Two covers enclose the arm drive of a therapy cycle, one on each side of the centre plane, where they meet. The datum is that plane and the crank shaft's axis.

- Each fixes to a hub face 81 mm from the plane, with four M3 threads on a 21.5 mm radius.
- The shaft is 17 mm across. The crank turns past with its inner face at 87 mm. From 84 mm off the axis outward, its grip end reaches in to 71 mm.
- In front of the sheet housing described below, the drive stays within 80 mm of the axis and 35 mm of the plane. Only the shaft and its hubs, 50 mm across, reach farther out.
- A sheet housing enters from behind, ending 35 mm short of the axis. It is 103 mm wide with fully rounded top and bottom, 174 mm high at that end, and narrows rearward by 3.85° above and below. Underneath it has a slot 40 mm wide, open at that end. A flat strip closes the slot up to 43 mm behind the axis, and lies 78 mm below it there.
- Hands pass close by: no sharp edges, no gap for a finger.
- Light, and wiped with disinfectant.
- 1,000 a year, with money for one tool only.

One tool for both sides means one shape that fits left and right. Apart from the slot, the housing's end is the same above and below its centreline, so I make the dome symmetrical about that line. Turned over, it becomes the other side.

It is half a ball of 96 mm radius, moulded in ABS with a 3 mm wall. The inside radius of 93 mm clears the drive. A flat at 84 mm seats on the hub face and leaves 3 mm to the crank. A 25 mm blend joins flat and ball, so a hand meets no edge there.

The notch for the housing follows its rounded, tapering shape with a 0.5 mm gap. It is open toward the centre plane, so the mould can part along the shaft's axis.

Above and below the housing, ball and notch meet at 21°. A plain rim would be sharp there, with the wall thinning to nothing, so I round the notch's rim by 0.5 mm. That draws it back about 2 mm there, and it still laps the housing by 2.6 mm.

Underneath, a flat strip leaves a gap of about 11 mm between the rim and its end, and a thin finger can reach the belt through it. A tongue on the dome can't close it, for on the other side it would lie on top and hit the housing. So I ask the strip's designer to make the strip 4 mm longer at the front and to turn its end down to 8 mm below its underside, with the edge rounded to the housing's shape. That leaves less than 3 mm. The covers mustn't be used without it.

The flat has a 22 mm hole for the shaft and four 3.4 mm holes for the M3 screws.

CAD program (build123d, mm):

```python
"""Dome."""

import math
from functools import cache
from build123d import *

SIDES = LEFT, RIGHT = -1, 1


def sin(angle):
    return math.sin(math.radians(angle))


def cos(angle):
    return math.cos(math.radians(angle))


def tan(angle):
    return math.tan(math.radians(angle))


def polar(radius, angle, about=(0, 0)):
    return about[0] + radius * cos(angle), about[1] + radius * sin(angle)


def circle_of(count, radius, first=0, about=(0, 0)):
    return [polar(radius, first + k * 360 / count, about) for k in range(count)]


CLEAR = {3: 3.4, 4: 4.5, 5: 5.5, 6: 6.6, 8: 9, 10: 11}
HEAD_TAPER = 3.85
HEAD_R = 51.5
HEAD_BACK = -541
HEAD_FRONT = -35
HEAD_FLAT = 1.5
BALL_R, BALL_FLAT, BALL_BLEND, DOME_WALL, DOME_SCREW_R = 96, 84, 25, 3, 21.5
DOME_RIM_ROUND = 0.5
DOME_SCREWS = circle_of(4, DOME_SCREW_R, 45)
ARM_SHAFT_D = 17


def corners(points):
    """The ends of each corner's round or chamfer: (start, middle of the arc or None, end)."""
    found = []
    for k, (u, v, *size) in enumerate(points):
        here = Vector(u, v)
        if not size:
            found.append((here, None, here))
            continue
        back, on = ((Vector(*points[(k + step) % len(points)][:2]) - here).normalized() for step in (-1, 1))
        half = back.get_angle(on) / 2
        cut = size[0] / tan(half) if size[0] > 0 else -size[0]
        middle = here + (back + on).normalized() * size[0] * (1 / sin(half) - 1) if size[0] > 0 else None
        found.append((here + back * cut, middle, here + on * cut))
    return found


def outline(points, plane=Plane.XY):
    """A sketch through the corners."""
    if sum(a[0] * b[1] - a[1] * b[0] for a, b in zip(points, points[1:] + points[:1])) < 0:
        points = points[::-1]
    ends = corners(points)
    with BuildSketch(plane) as sketch:
        with BuildLine():
            for (start, middle, end), (following, _, _) in zip(ends, ends[1:] + ends[:1]):
                if middle is not None:
                    ThreePointArc(start, middle, end)
                elif (end - start).length > 1e-6:
                    Line(start, end)
                if (following - end).length > 1e-6:
                    Line(end, following)
        make_face()
    return sketch.sketch


def drill(at, along, d, depth):
    add(Solid.make_cylinder(d / 2, depth, Plane(at, z_dir=along)), mode=Mode.SUBTRACT)


def head_flat(x):
    """Half the height of the housing's flat sides."""
    return HEAD_FLAT + (x - HEAD_BACK) * tan(HEAD_TAPER)


def dome_outside():
    with BuildPart() as body:
        Sphere(BALL_R, arc_size1=0, align=None)
        split(bisect_by=Plane.XY.offset(BALL_FLAT), keep=Keep.BOTTOM)
        fillet(body.faces().sort_by(Axis.Z)[-1].edges(), BALL_BLEND)
    return body.part


@cache
def make_dome():
    """Its notch, toward -x, lies round the housing."""
    outside, gap = dome_outside(), HEAD_R + 0.5
    with BuildPart() as room:
        Sphere(BALL_R - DOME_WALL)
        split(bisect_by=Plane.XY.offset(BALL_FLAT - DOME_WALL), keep=Keep.BOTTOM)
        fillet(room.faces().sort_by(Axis.Z)[-1].edges(), BALL_BLEND - DOME_WALL)
    with BuildPart() as neck:
        for side in SIDES:
            start, end = (Vector(x, side * head_flat(x), 0) for x in (-110, -20))
            add(Solid.make_cylinder(gap, (end - start).length, Plane(start, z_dir=end - start)))
        extrude(outline([(x, up * head_flat(x)) for x, up in ((-110, -1), (-20, -1), (-20, 1), (-110, 1))]), gap, both=True)
        split(bisect_by=Plane.YZ.offset(HEAD_FRONT + 1), keep=Keep.BOTTOM)
    with BuildPart() as dome:
        add(outside)
        add(room.part, mode=Mode.SUBTRACT)
        add(neck.part, mode=Mode.SUBTRACT)
        # The notch's rim on the ball, down to 21 degrees sharp above and below the housing
        rim = [edge for edge in dome.edges() for at in [edge @ 0.5] if abs(at.length - BALL_R) < 0.01 and at.X < HEAD_FRONT and at.Z < gap + 1]
        fillet(rim, DOME_RIM_ROUND)
        drill((0, 0, 0), (0, 0, 1), ARM_SHAFT_D + 5, BALL_R)
        for x, y in DOME_SCREWS:
            drill((x, y, 0), (0, 0, 1), CLEAR[3], BALL_R)
    return dome.part


result = make_dome()
```
